At the far end of a linear axis, a 16 mm wide toothed belt turns back through 180 degrees around this part, teeth inward, at up to 2.5 m/s. To keep both runs parallel, the tips of the belt's teeth must run 15.7 mm from the axis; its back is then at 18.4 mm. The part turns on two ball bearings, 10 x 26 x 8 mm each, side by side on a fixed axle. It stands in a fork with cheeks 23.1 mm apart and a back wall 19.5 mm from the axis, above a floor 22 mm below the axis. The belt pulls with up to 1,542 N, always the same way. Build 400 a year for dry indoor use.

No torque is taken here, so the belt's teeth can run on a plain track, 31.4 mm across. That makes the idler a simple turned part in 6061-T6.

The track is 18 mm wide, 1 mm more than the belt on each side. Rims 1.5 mm thick and 37.5 mm across stand 0.35 mm above the belt's back and keep it on. They clear the fork's back wall by 0.75 mm, and the 21 mm total width leaves about 1 mm to each cheek.

The pull keeps its direction while the outer rings turn, which would make a loose ring creep. The seat is therefore tight, N7 at 26 mm. The bearings press in against a shoulder of 22 mm bore, and a circlip holds them on the other side. Above its groove 2.1 mm of metal remains. Track, seat and groove are turned in one chucking, so the track runs true to the bearings.

The part in build123d (millimetres):

```python
"""Idler."""

from build123d import *

LEAD = 0.5  # lead-in of the bearing seat
TOOTH_H = 1.2
LAND_R = 16.9
ROOT_R = LAND_R - TOOTH_H
PULLEY_W = 18
RIM_D = 37.5
RIM_T = 1.5
SMALL_BEARING = (10, 26, 8)  # 6000, sealed, with clearance C3 for its tight seat
IDLER_W = PULLEY_W + 2 * RIM_T
IDLER_SHOULDER, IDLER_SEAT = 22, SMALL_BEARING[1] - 0.02  # seat N7
CLIP_D = 27.2
CLIP_GROOVE = 1.3


def profile(corners, plane=Plane.XY):
    """A sketch through corners (u, v) or (u, v, radius)."""
    with BuildSketch(plane) as sketch:
        with BuildLine():
            Polyline([c[:2] for c in corners], close=True)
        make_face()
        for radius in {c[2] for c in corners if len(c) > 2}:
            spots = [Vector(c[:2]) for c in corners if c[2:] == (radius,)]
            fillet([v for v in sketch.vertices() if any((Vector(v) - s).length < 1e-6 for s in spots)], radius)
    return sketch.sketch


def turned(corners):
    """Revolves corners (radius, z) about Z."""
    revolve(profile(corners, Plane.XZ), Axis.Z)


half, seat, pair = IDLER_W / 2, IDLER_SEAT / 2, SMALL_BEARING[2]
rim = [(RIM_D / 2, half), (RIM_D / 2, PULLEY_W / 2), (ROOT_R, PULLEY_W / 2)]
with BuildPart() as idler:
    turned([*rim, *[(r, -z) for r, z in rim[::-1]], (IDLER_SHOULDER / 2, -half), (IDLER_SHOULDER / 2, -pair), (seat, -pair), (seat, pair),
            (CLIP_D / 2, pair), (CLIP_D / 2, pair + CLIP_GROOVE), (seat, pair + CLIP_GROOVE), (seat, half - LEAD), (seat + LEAD, half)])

result = idler.part
```
